Each foot of this toy stands on a roller made of two plastic wheels set back to back. We need the axle that joins them and carries the foot.

Measured from the foot's middle, each wheel grips the axle over the first 3.4 mm, in a bore of 1.96 mm, and clears it further out. The wheels' hubs end at 12.4 mm. On each side the leg has a blind hole of 2.1 mm, from 12.6 to 18.7 mm, in which the axle turns.

The two wheels must not slip on the axle or work apart. A roller carries about 2 N in the dance and rolls a few centimetres each way. The toy is used indoors. There are two feet, so 400,000 a year.

The bores call for a 2 mm axle. I make it of C10C steel wire, cut and pointed in a header, which suits 400,000 a year and needs no turning. It is nickelled against rust.

It is 32 mm long. Each end then lies 3.4 mm inside its hole and stays 2.7 mm off the floor of it, so the leg shells can close without pinching. Both ends taper to 1.4 mm over 0.4 mm, to lead into the wheels and the holes.

The middle is knurled where the wheels grip, since a smooth press fit in plastic may relax, and the plain bar is only 0.04 mm over the bore. A straight knurl of 16 ridges is rolled into the middle 6 mm and raised to 2.05 mm, so the ridges stand 0.09 mm over the bore and bite into it. It ends 0.4 mm short of each grip's outer end, clear of the wider bore. Bending is slight: 1 N at each end, 10.9 mm from the wheel's seat, gives 10.9 / 0.785 = 14 MPa.

The part in CadQuery (millimetres):

```python
"""Heel axle."""

import cadquery as cq

HEEL_AXLE = 16
SHAFT = 2
KNURL_L, KNURL_D, KNURL_RIDGES = 6, 2.05, 16


def spun(profile):
    """A round body about z from its profile (r, z)."""
    return cq.Workplane("XZ").polyline(profile).close().revolve(360, (0, 0, 0), (0, 1, 0))


def pointed(z0, z1):
    """The profile of a 2 mm shaft with a lead-in at each end."""
    return [(0, z0), (0.7, z0), (SHAFT / 2, z0 + 0.4), (SHAFT / 2, z1 - 0.4), (0.7, z1), (0, z1)]


HEEL_SHAFT = pointed(-HEEL_AXLE, HEEL_AXLE)

# knurled where the two wheels sit
knurl = (
    cq.Workplane("XY")
    .workplane(offset=-KNURL_L / 2)
    .polarArray(KNURL_D / 2 - 0.07 * 2**0.5, 0, 360, KNURL_RIDGES)
    .polygon(4, 0.14 * 2**0.5)  # a corner of each square stands out as a ridge
    .extrude(KNURL_L)
)
axle = spun(HEEL_SHAFT).union(knurl)

result = axle
```
